The last joint of a drilling robot's arm needs an end piece that offers the standard tool face ISO 9409-1-50-4-M6: 63 mm across, a 31.5 mm recess, four M6 threads on a 50 mm circle and a 6 mm dowel on the same circle. On its other side it fits over the joint's 72 mm spigot, which is 11 mm deep, stands on an 84 mm face and has six radial M4 threads 6 mm from that face and a 3 mm dowel at radius 39, midway between two of these threads and opposite the tool face's dowel. The joint gives 56 Nm at peak, the drill pushes back with 200 N along a line 80 mm in front of the tool face, and a 4 mm sensor cable must pass sealed along the axis into dusty air; 5 are needed a year.

Tool face and joint spigot have to be concentric, and every main surface is round. It is therefore turned from 6061 aluminium in two set-ups, then drilled, tapped and reamed.

The back is a cup of 84 mm outside and 72 mm inside, 11.5 mm deep, so the spigot never bottoms before the faces meet. Its 6 mm wall takes countersunk M4 screws with their heads sunk. At 56 Nm each one carries 56 / 0.036 / 6 = 260 N, about 30 MPa in shear.

The front steps down to the standard 63 mm face. Behind it the metal is 14 mm thick where the M6 threads and the dowel go. The drill's push makes 200 × 0.08 = 16 Nm there.

The recess is 6 mm deep, which leaves an 8 mm web in the middle. A 16 mm hole in that web takes a grommet that seals the cable. The whole piece is 34 mm long.

The model, in CadQuery:

```python
"""Tool flange. ISO 9409-1-50-4-M6; its face is at z = 0."""

import cadquery as cq

CLEAR = {4: 4.5}
SLIP = 0.05  # play of a dowel in the piece that slips over it
NECK = 84
SPIGOT = 72
DEPTH = 11
RADIAL = 4
DOWEL_D = 3
DOWEL_IN = 4.5
DOWEL = ((SPIGOT + NECK) / 4, 0)
TOOL_L = 34
TOOL_WEB = 14
TOOL_PCD = 50
PILOT_D, PILOT_DEEP = 31.5, 6  # the recess: its diameter and its depth
CABLE_HOLE = 16

r = SPIGOT / 2
part = (
    cq.Workplane("XZ")
    .polyline([
        (CABLE_HOLE / 2, -PILOT_DEEP),
        (PILOT_D / 2, -PILOT_DEEP),
        (PILOT_D / 2, 0),
        (31, 0),
        (31.5, -0.5),
        (31.5, -6),
        (NECK / 2 - 2, -6),
        (NECK / 2, -8),
        (NECK / 2, -TOOL_L),
        (r + 0.5, -TOOL_L),
        (r, 0.5 - TOOL_L),
        (r, DEPTH + 0.5 - TOOL_L),
        (r - 4, DEPTH + 0.5 - TOOL_L),
        (r - 4, -TOOL_WEB),
        (CABLE_HOLE / 2, -TOOL_WEB),
    ])
    .close()
    .revolve(360, (0, 0), (0, 1))
)

# Tool screws and the locating pin
part = (
    part.copyWorkplane(cq.Workplane("XY"))
    .polarArray(TOOL_PCD / 2, 45, 360, 4)
    .circle(6 / 2)
    .cutBlind(-TOOL_WEB)
    .copyWorkplane(cq.Workplane("XY"))
    .pushPoints([(TOOL_PCD / 2, 0)])
    .circle(6 / 2)
    .cutBlind(-TOOL_WEB)
)

# The hole for the spigot's dowel
part = (
    part.copyWorkplane(cq.Workplane("XY", origin=(0, 0, -TOOL_L)))
    .pushPoints([(-DOWEL[0], DOWEL[1])])
    .circle((DOWEL_D + SLIP) / 2)
    .cutBlind(DOWEL_IN)
)

# Countersunk radial holes through the neck
head = RADIAL * 1.12
clear = CLEAR[RADIAL] / 2
inner = -(NECK - SPIGOT) / 2 - 1
screw = (
    cq.Workplane("XZ", origin=(NECK / 2, 0, (DEPTH + 1) / 2 - TOOL_L))
    .polyline([(2, 0), (2, head), (0, head), (clear - head, clear), (inner, clear), (inner, 0)])
    .close()
    .revolve(360, (0, 0), (1, 0))
)
for k in range(6):
    part = part.cut(screw.rotate((0, 0, 0), (0, 0, 1), 90 + 60 * k))

result = part
```
